- One long side of a hollow swinging arm that steadies a tank shell: the side that faces the shell.
- Joins two side plates, each 15 mm thick and 110 mm deep, whose inner faces are 120 mm apart.
- The opposite side is closed in the same way.
- Measured from the pivot along the arm, the side plates end at 570 mm, under an end cap. The pivot's eye has a radius of 55 mm and stays open.
- A roller beyond the cap is pushed away from the shell with up to 11 kN. That bends the arm with about 6 kN m near the pivot and pulls on this side.
- Welded construction, painted, used indoors.
- 40 a year.

The side plates alone would carry the bending, but two loose plates twist easily. Closing both open sides turns them into a box.

This plate is a plain rectangle, 120 mm wide to fit between the sides and 500 mm long. It starts 70 mm from the pivot, beyond the eye, and ends under the cap, so the box is closed up to the roller's mounting.

At 8 mm thickness the four plates together have a second moment of area of 8.3 × 10⁶ mm⁴. The 6 kN m then gives 6 × 10⁶ × 55 / 8.3 × 10⁶ = 40 MPa at the edge. That is low for S355 and leaves the long welds lightly stressed.

It has no holes or bends, so laser cutting finishes it. It is welded flush with the side plates' edges and painted with the arm.

The model, in build123d:

```python
"""Arm back."""

from build123d import *

PLATE = 8
STOUT = 15
JAW_W = 150
JAW_L = 570
JAW_WEB_START, SENSOR_AT = 70, 530
CUT = Mode.SUBTRACT


def holes(d, places):
    """Round holes in the open sketch."""
    with Locations(*places):
        Circle(d / 2, mode=CUT)


sensor = False

with BuildPart() as part:
    with BuildSketch():
        with Locations((0, JAW_WEB_START)):
            Rectangle(JAW_W - 2 * STOUT, JAW_L - JAW_WEB_START, align=(Align.CENTER, Align.MIN))
        if sensor:
            holes(8, [(0, SENSOR_AT)])
    extrude(amount=PLATE)

result = part.part
```
